On the end of a robot's arm, a prong enters pipe-frame game pieces and lifts them. This part is its core, and one is needed a year.

Distances are from the arm's end face. Behind that face is a socket of 25.1 mm bore, 50 mm deep, with an M6 cross bolt at 12 mm. Ahead of it, at 150 mm, sits the shoulder of a plastic tip. The tip's shank is 19.8 mm across and reaches 30 mm back into the part, where a 4 mm cross pin, 24 mm long, holds it 15 mm behind the shoulder. A rubber sleeve is stretched over everything between.

The game piece weighs 53 N and may hang at the very tip, 216 mm out. The prong also gets knocked when a driver misses.

Between socket and shank there is room for a tube of 25 mm with a 2.5 mm wall. It is stock 6061-T6, sawn to 200 mm: 50 mm in the socket and 150 mm exposed.

The hanging piece hardly loads it. At the socket's mouth 53 N × 216 mm gives 11.4 N m, and the section modulus of 906 mm³ turns that into 13 MPa. Knocks are what the wall is for. Struck square to the cross bolt, the tube would begin to yield only at about 1 kN on the tip, taking 240 MPa as its limit. A knock in line with the bolt is worse, as the bolt's hole then lies where the wall is stretched most. It leaves a section modulus of 596 mm³, which reaches the limit at about 0.66 kN if the hole bears the mouth's full moment.

Two cross holes are drilled in a jig, both in the same direction. The 6.6 mm hole takes the M6 bolt, 38 mm from the rear end. The 4 mm hole takes the tip's pin, 15 mm from the front. At 25 mm the tube is wider than the pin is long, so no pin end stands out to cut the rubber.

The part in CadQuery (millimetres):

```python
"""Prong tube.

x runs forward from its rear end, which lies 50 mm behind the arm's end face.
SLIDER_END (that face), PRONG_END and the sizes ending in _S are measured along the arm from its shoulder pivot.
"""

import cadquery as cq

M6_HOLE = 6.6
TUBE_D = 25
TUBE_WALL = 2.5
SLIDER_END = 1350
PLUG_L = 50
PRONG_BOLT_S = 1338
PRONG_S = SLIDER_END - PLUG_L
PRONG_END = 1500
TIP_PIN_D = 4
TIP_PIN_BACK = 15


def drill(d, depth, x):
    """A hole of that depth along y, centred on the tube's axis at x."""
    return cq.Workplane("XZ").center(x, 0).circle(d / 2).extrude(depth / 2, both=True)


tube = (
    cq.Workplane("YZ")
    .circle(TUBE_D / 2)
    .circle(TUBE_D / 2 - TUBE_WALL)
    .extrude(PRONG_END - PRONG_S)
    .cut(drill(M6_HOLE, TUBE_D, PRONG_BOLT_S - PRONG_S))
    .cut(drill(TIP_PIN_D, TUBE_D, PRONG_END - TIP_PIN_BACK - PRONG_S))
)

result = tube
```
